Five inductors of up to about 0.8 kg each, losing 55 W together, are potted into this part, which holds them in a row on the vertical heat sink of a wall-hung inverter and passes their heat to it. From the centre of its place on the sink, M4 threads lie at (±176, ±20) and (±100.5, ±41) mm, boards begin 38 mm from the long centreline at 14 mm above the sink, and a sensor's screw head begins 188 mm out at one end. On the upper side the case's 2 mm sheet covers the sink from 40 mm off that centreline, but for a radius of 6.5 mm round each thread. On the lower side a hexagon post, 7 mm across flats, stands 48 mm off it and 107 mm toward the end without the sensor. Each inductor comes in a plastic basket whose walls must stay 2 mm clear of metal. From the floor beneath it, these walls begin at 14.5 mm, 58.2 mm square, and end at 48.5 mm, 58.8 mm square; four 4 mm feet on a 48 mm square sink in by 1 mm, two opposite barbs 10 mm wide catch at 48.5 mm, 32.7 mm from the centre, and resin rises to 52 mm. We need 100,000 a year.

Heat has to reach the sink from coils buried in resin, so metal should surround them. One A380 casting gives five pockets, screw ears and end fins together, and 100,000 a year pays for the die.

The pockets are 64.5 mm square at the mouth and 54 mm deep, on a 67 mm pitch. With 1.5° of draft the walls between them grow from 2.5 mm to 5.3 mm at the floor, where the heat leaves. The baskets' walls keep at least 2.1 mm from the metal. The floor is 3 mm thick and costs almost nothing: 55 x 0.003 / (96 x 0.019) = 0.1 K. Its underside is milled flat for thermal paste.

Eight screws hold through ears only 4 mm thick, low enough to fit under the boards. Three fins at each end give some heat to the inner air.

Seats 1 mm deep locate the baskets' feet. The barbs need recesses about 0.85 mm deep in the long walls. A die can't draw those, so a T-slot cutter mills them.

The model, in build123d:

```python
"""Inductor housing. It is laid on the sink with thermal paste."""

from math import radians, tan
from build123d import *

DRAFT = 0.5
DIE_DRAFT = 1.5  # inside die castings
CLEAR = {2.2: 2.6, 2.9: 3.3, 3: 3.4, 4: 4.5, 5: 5.5}
HOUSING_H = 57
HOUSING_FLOOR = 3
HOUSING_WALL = 2.5
HOUSING_EAR = (10, 4)
HOUSING_FIN_PITCH, HOUSING_FIN_T, HOUSING_FIN_L, HOUSING_ROOT_R = 10, 4, 20, 0.8
POCKET, POCKET_R = 64.5, 4
POCKET_X = [k * (POCKET + HOUSING_WALL) for k in range(-2, 3)]
HOUSING_END_SCREWS = [(x, z) for x in (-176, 176) for z in (-20, 20)]
HOUSING_SIDE_SCREWS = [(x, z) for x in (-100.5, 100.5) for z in (-41, 41)]
HOUSING_SCREWS = HOUSING_END_SCREWS + HOUSING_SIDE_SCREWS
BASKET_FEET = 48
BASKET_FOOT_D = 4
FOOT_SEAT = 1
LATCH_RECESS, LATCH_RECESS_H, LATCH_RECESS_Z = (36, 65.8, 12), 4, 44.9
HANGING = (Align.CENTER, Align.CENTER, Align.MAX)


def level(z):
    return Plane.XY.offset(z)


def lean(height, angle=DRAFT):
    """How far a drafted wall leans over its height."""
    return height * tan(radians(angle))


def grown(rounded, by):
    """Width, height and corner radius of a rounded rectangle, larger all round."""
    return rounded[0] + 2 * by, rounded[1] + 2 * by, max(rounded[2] + by, 0.5)


def pocket(depth):
    """The room of one pocket, from its floor at z = 0 up to depth."""
    with BuildPart() as room:
        with BuildSketch(level(depth)):
            RectangleRounded(*grown((POCKET, POCKET, POCKET_R), -lean(HOUSING_H - HOUSING_FLOOR - depth, DIE_DRAFT)))
        extrude(amount=-depth, taper=DIE_DRAFT)
        fillet(edges().group_by(Axis.Z)[0], 1.5)
    return room.part


def housing_casting():
    top = (POCKET_X[-1] - POCKET_X[0] + POCKET, POCKET, POCKET_R)
    with BuildPart() as housing:
        with BuildSketch():
            RectangleRounded(*grown(top, HOUSING_WALL + lean(HOUSING_H, 1)))
        extrude(amount=HOUSING_H, taper=1)
        with BuildSketch():
            for x, y in HOUSING_END_SCREWS[2:]:
                with Locations((0, y)):
                    SlotCenterToCenter(2 * x, HOUSING_EAR[0])
            for x, y in HOUSING_SIDE_SCREWS[1::2]:
                with Locations((x, 0)):
                    SlotCenterToCenter(2 * y, HOUSING_EAR[0], rotation=90)
            Rectangle(*top[:2])
        extrude(amount=HOUSING_EAR[1], taper=2 * DIE_DRAFT)
        walls = faces().filter_by(lambda face: face.bounding_box().size.Z > HOUSING_H / 2)
        fillet(walls.edges().filter_by_position(Axis.Z, 0.1, HOUSING_EAR[1] + 0.1), HOUSING_ROOT_R)
        # Fins at both ends, in the inner air
        with BuildSketch():
            with GridLocations(0, HOUSING_FIN_PITCH, 1, 3):
                SlotOverall(top[0] + 2 * HOUSING_FIN_L, HOUSING_FIN_T)
        extrude(amount=HOUSING_H - 4, taper=1)
        upright = [e for e in edges() if e.bounding_box().size.Z > HOUSING_H / 2]
        fillet([e for e in upright if abs(e.center().Y) < 2 * HOUSING_FIN_PITCH and abs(e.center().X) < top[0] / 2 + 2 * HOUSING_WALL], HOUSING_ROOT_R)
        with Locations([(x, 0, HOUSING_FLOOR) for x in POCKET_X]):
            add(pocket(HOUSING_H - HOUSING_FLOOR), mode=Mode.SUBTRACT)
            with GridLocations(BASKET_FEET, BASKET_FEET, 2, 2):
                Cone(BASKET_FOOT_D / 2, BASKET_FOOT_D / 2 + 0.3, FOOT_SEAT, align=HANGING, mode=Mode.SUBTRACT)
        with Locations(HOUSING_SCREWS):
            Hole(CLEAR[4] / 2, HOUSING_EAR[1])
    return housing.part


with BuildPart() as housing:
    add(housing_casting())
    # Recesses for the baskets' latches, in both long walls
    with BuildSketch(level(HOUSING_FLOOR + LATCH_RECESS_Z)):
        with Locations([(x, 0) for x in POCKET_X]):
            RectangleRounded(*LATCH_RECESS)
    extrude(amount=LATCH_RECESS_H, mode=Mode.SUBTRACT)

result = housing.part
```
